A flat housing on the back of a glove spreads air from one hose to five digits. Its air chamber is made in two halves; this is the rear one.

Datum: the middle of the plane where the halves meet, on the housing's floor; y runs rearward, z up.

- The front half is 60 × 10.4 mm, with outer corners of 2.5 mm radius. Inside its 0.95 mm rim is a step, 1.35 mm wide and 0.95 mm deep.
- Two tubes of 4 mm bore leave rearward at x = ±18, z = 5.5. Ribs of the housing clamp them at y = 5.6.
- Stops on the floor stand at y = 3.65.
- The roof is at z = 10.5, the housing's rear wall at y = 16, and the inside width is about 63 mm.
- The chamber holds 1.3 bar in a fault, stays tight for life and is never opened.

Volume: 30,000 a year.

A chamber that is never opened needs no gasket or screws, so the halves are ABS and welded ultrasonically. A tongue, 0.85 mm high, enters the other half's step with 0.1 mm of play. On it stands a ridge 0.3 mm high and 0.7 mm wide at its base. Only that touches at first, and it melts down until the rims meet.

The walls are 2.3 mm thick, which leaves 1.25 mm for the tongue inside the other half's rim. Inside, the chamber is 55.4 × 5.8 mm, so 1.3 bar pushes the halves apart with 42 N, shared by the whole seam.

The body is 3.5 mm deep and drops in front of the stops. Each barb has a 4.3 mm stem where the housing's rib clamps the tube, and its 4.8 mm bead lies behind that rib. The mould parts along the barbs, and a slide forms the chamber and the 2 mm bores.

CAD program (CadQuery, mm):

```python
"""Distributor rear. The ridge on its tongue is the energy director: only that touches the step at first, and it melts down until the rims meet.
z = 0 is the underside of the housing's floor, 1.5 mm below the datum."""

import cadquery as cq

PLAY = 0.1
DRAFT = 1
BARB_D, BARB_BEAD, BARB_BORE, BARB_LONG = 4.3, 4.8, 2, 6  # for 4 mm bore tube
MANIFOLD_WALL = 1.5
REAR_PORTS = [(-18, 7), (18, 7)]  # x and z of the two barbs
GALLERY_WIDE, GALLERY_HIGH, GALLERY_HALF, GALLERY_WALL = 60, 10.4, 3.5, 2.3
GALLERY_Z = MANIFOLD_WALL + GALLERY_HIGH / 2
GALLERY_STEP = 0.95
DIRECTOR = (0.3, 0.7)  # height and base of the 90 degree energy director on the tongue


def barb(d=BARB_D, bead=BARB_BEAD, long=BARB_LONG):
    """A solid hose barb along +y."""
    return (
        cq.Workplane("XY")
        .polyline([(0, 0), (d / 2, 0), (d / 2, long - 2.8), (bead / 2, long - 2.4), (d / 2 - 0.15, long), (0, long)])
        .close()
        .revolve(360, (0, 0, 0), (0, 1, 0))
    )


def gallery_face(inset, along=0):
    """The gallery's outline, drawn in by inset and placed along -y."""
    face = cq.Sketch().rect(GALLERY_WIDE - 2 * inset, GALLERY_HIGH - 2 * inset).vertices().fillet(2.5 - inset)
    return face.moved(cq.Location(cq.Vector(0, 0, along)))


def gallery_plane():
    return cq.Workplane("XZ", origin=(0, 0, GALLERY_Z))


def gallery_room():
    return gallery_plane().placeSketch(gallery_face(GALLERY_WALL)).extrude(-(GALLERY_HALF - GALLERY_WALL))


def distributor_half(ports):
    """Half of the air gallery under the manifold's cover, with its barbs along +y"""
    piece = (
        cq.Workplane("XY", origin=(0, 0, GALLERY_Z))
        .rect(GALLERY_WIDE, 2 * GALLERY_HALF)
        .extrude(GALLERY_HIGH / 2, taper=DRAFT / 2)
    )
    piece = piece.union(piece.mirror("XY", (0, 0, GALLERY_Z)))
    piece = piece.edges("|Y and (>Z or <Z)").fillet(2.5)
    piece = piece.intersect(
        cq.Workplane("XY").box(2 * GALLERY_WIDE, 2 * GALLERY_HALF, 2 * GALLERY_HIGH, centered=(True, False, False))
    )
    for x, z in ports:
        piece = piece.union(barb(long=BARB_LONG + 0.1).translate((x, GALLERY_HALF - 0.1, z)))
    piece = piece.cut(gallery_room())
    for x, z in ports:
        bore = cq.Solid.makeCone(
            BARB_BORE / 2 + 0.05,
            BARB_BORE / 2 - 0.05,
            GALLERY_WALL + BARB_LONG,
            cq.Vector(x, GALLERY_HALF - GALLERY_WALL, z),
            cq.Vector(0, 1, 0),
        )
        piece = piece.cut(cq.Workplane(obj=bore))
    return piece


(high, base), tip, middle = DIRECTOR, GALLERY_STEP - PLAY, (GALLERY_STEP + PLAY + GALLERY_WALL) / 2


def ridge_side(side):
    """All that lies within the outer (-1) or inner (1) flank of the ridge."""
    return (
        gallery_plane()
        .placeSketch(gallery_face(middle + side * base / 2, tip), gallery_face(middle + side * 0.04, tip + high))
        .loft(ruled=True)
    )


ridge = ridge_side(-1).cut(ridge_side(1))
tongue = (
    gallery_plane()
    .placeSketch(gallery_face(GALLERY_STEP + PLAY))
    .extrude(tip)
    .cut(gallery_plane().placeSketch(gallery_face(GALLERY_WALL)).extrude(tip))
)

result = distributor_half(REAR_PORTS).union(tongue).union(ridge)
```
